This piece joins the bar of a strapping tool's ratchet lever to the feed shaft. Distances run from the shaft axis, angles from the lever's centreline, seen from the front.
- Shaft, entering from the front: 19.96 mm journal, 15.9 mm hexagon, 13.96 mm journal.
- Centred on the hexagon: ratchet, 36 mm across, 11.6 mm wide.
- Pawl, equally wide: 6.03 mm pin at 28.5 mm, 17° clockwise, loaded with 9.6 kN; 4.5 mm spring on the centreline, seated at 41.5 mm.
- Bar from 43.5 mm: pocket 15.08 mm wide, 46.4 mm long, its mouth rounded 2.5 mm and its end corners 7 mm, open behind, its floor 1 mm before mid-width; M5 clearance holes 23 and 36 mm along.
- Stops: at rest, a face at 22 mm, 125° anticlockwise; after 70° of swing, one 12 mm left of the centreline.
- Width available: 18.4 mm.
- Hand force: 460 N at 293 mm.
- Dust, damp; 2,000 a year from a forge and machine shop.

A push of 460 N at 293 mm puts 135 Nm through this piece, so it is forged in 42CrMo4, milled and hardened to 38 HRC. The shaft bores are ground afterwards.

A 12 mm fork takes ratchet and pawl. Its 3 mm cheeks hold the pawl pin and bear on it with 9,600 / (2 x 3 x 6) = 267 MPa. The front bore is 20 mm, so the hexagon, 18.4 mm over its corners, can pass through to the ratchet.

A 15 x 10 mm tang fills the bar's pocket. Its flanks carry the moment, and two M5 screws only keep the bar on. The tang's root sees 460 x 249.5 / (10 x 15² / 6) = 306 MPa, with a 2.5 mm radius.

A flat heel on the hub meets the rest stop, and the neck's straight flank meets the other. A blind 5 mm bore in the fork's floor guides the spring.

The part in FreeCAD (millimetres):

```python
"""Tension head."""

import math

import FreeCAD as App
import Part
from FreeCAD import Vector

BAR_ROOT = (24, 16)
TENSION_SCREWS = (23, 36)
TANG_H = 15
TANG_Y = -1
TANG_END = 10
TANG_R = 2.5
FRONT_BEARING, REAR_BEARING = (14, 20, 12), (20, 26, 16)  # the shaft's bearings, outside this piece: shaft, outside, length; only the shaft sizes count here
HEAD_R = 21
HEAD_W = 18
HEAD_NECK = 43.5
FORK_W = 12
FORK_FLOOR = 35
PAWL_R = 28.5
PAWL_HALF = 17
PAWL_PIN_D = 6
PAWL_SPRING_BORE = 5
PAWL_SPRING_SEAT = 41.5
CARRIER_TURN = 125
CARRIER_FACE = 22


def turned(point, angle, origin=(0, 0)):
    """A point given about origin, turned anticlockwise."""
    c, s = math.cos(math.radians(angle)), math.sin(math.radians(angle))
    return origin[0] + point[0] * c - point[1] * s, origin[1] + point[0] * s + point[1] * c


PAWL = turned((0, PAWL_R), -PAWL_HALF)


def side_point(point):
    """A point of the side view (x, z)."""
    return Vector(point[0], 0, point[1])


def belt(circles):
    """A face of arcs and their tangents, anticlockwise round circles (x, z, radius); a negative radius is hollow."""
    ways, lines = [], []
    for (ax, az, ra), (bx, bz, rb) in zip(circles, circles[1:] + circles[:1]):
        dx, dz = bx - ax, bz - az
        way = math.degrees(math.atan2(dz, dx) + math.asin((ra - rb) / math.hypot(dx, dz)))
        ways.append(way)
        lines.append((side_point(turned((0, -ra), way, (ax, az))),
                      side_point(turned((0, -rb), way, (bx, bz)))))
    edges = []
    for k, (x, z, radius) in enumerate(circles):
        if radius:
            turn = (ways[k] - ways[k - 1] + 180) % 360 - 180
            middle = side_point(turned((0, -radius), ways[k - 1] + turn / 2, (x, z)))
            edges.append(Part.Arc(lines[k - 1][1], middle, lines[k][0]).toShape())
        edges.append(Part.LineSegment(*lines[k]).toShape())
    return Part.Face(Part.Wire(edges))


def extrude_y(face, y0, y1):
    """Extrudes a side view (x, z)."""
    return face.translated(Vector(0, y0, 0)).extrude(Vector(0, y1 - y0, 0))


def bore_y(point, d, y0, y1):
    """A cylinder along y at a point of the side view."""
    return Part.makeCylinder(d / 2, y1 - y0, Vector(point[0], y0, point[1]), Vector(0, 1, 0))


def tang():
    half, end = TANG_H / 2, HEAD_NECK + TENSION_SCREWS[-1] + TANG_END
    corners = [(half + 3, HEAD_NECK - 2), (half + 3, HEAD_NECK), (half, HEAD_NECK), (half, end),
               (-half, end), (-half, HEAD_NECK), (-half - 3, HEAD_NECK), (-half - 3, HEAD_NECK - 2)]
    wire = Part.makePolygon([side_point(c) for c in corners + corners[:1]])
    solid = extrude_y(Part.Face(wire), TANG_Y, HEAD_W / 2)
    for z, radius in [(HEAD_NECK, TANG_R), (end, 7)]:
        edges = [e for e in solid.Edges
                 if abs(abs(e.CenterOfMass.x) - half) < 0.01 and abs(e.CenterOfMass.z - z) < 0.01]
        solid = solid.makeFillet(radius, edges)
    return solid


HEEL = [turned((x, CARRIER_FACE - 4), CARRIER_TURN) for x in (-7, -13)]  # its flat meets the rest stop


def head_outline():
    half = BAR_ROOT[0] / 2
    return belt([(0, 0, HEAD_R), (*PAWL, 7.5), (half, HEAD_NECK, 0), (-half, HEAD_NECK, 0),
                 (-half - 5, 20, -5), (0, 0, HEAD_R), *[(*p, 4) for p in HEEL]])


head = extrude_y(head_outline(), -HEAD_W / 2, HEAD_W / 2)
head = head.fuse(tang()).removeSplitter()
head = head.cut(Part.makeBox(2 * FORK_FLOOR, FORK_W, 2 * FORK_FLOOR,
                             Vector(-FORK_FLOOR, -FORK_W / 2, -FORK_FLOOR)))
head = head.cut(bore_y((0, 0), REAR_BEARING[0], -HEAD_W / 2, 0))
for place, d in [((0, 0), FRONT_BEARING[0]), (PAWL, PAWL_PIN_D), *[((0, HEAD_NECK + z), 5) for z in TENSION_SCREWS]]:
    head = head.cut(bore_y(place, d, -HEAD_W / 2, HEAD_W / 2))
head = head.cut(Part.makeCylinder(PAWL_SPRING_BORE / 2, PAWL_SPRING_SEAT - FORK_FLOOR, Vector(0, 0, FORK_FLOOR)))

result = head.removeSplitter()
Part.show(result)
```
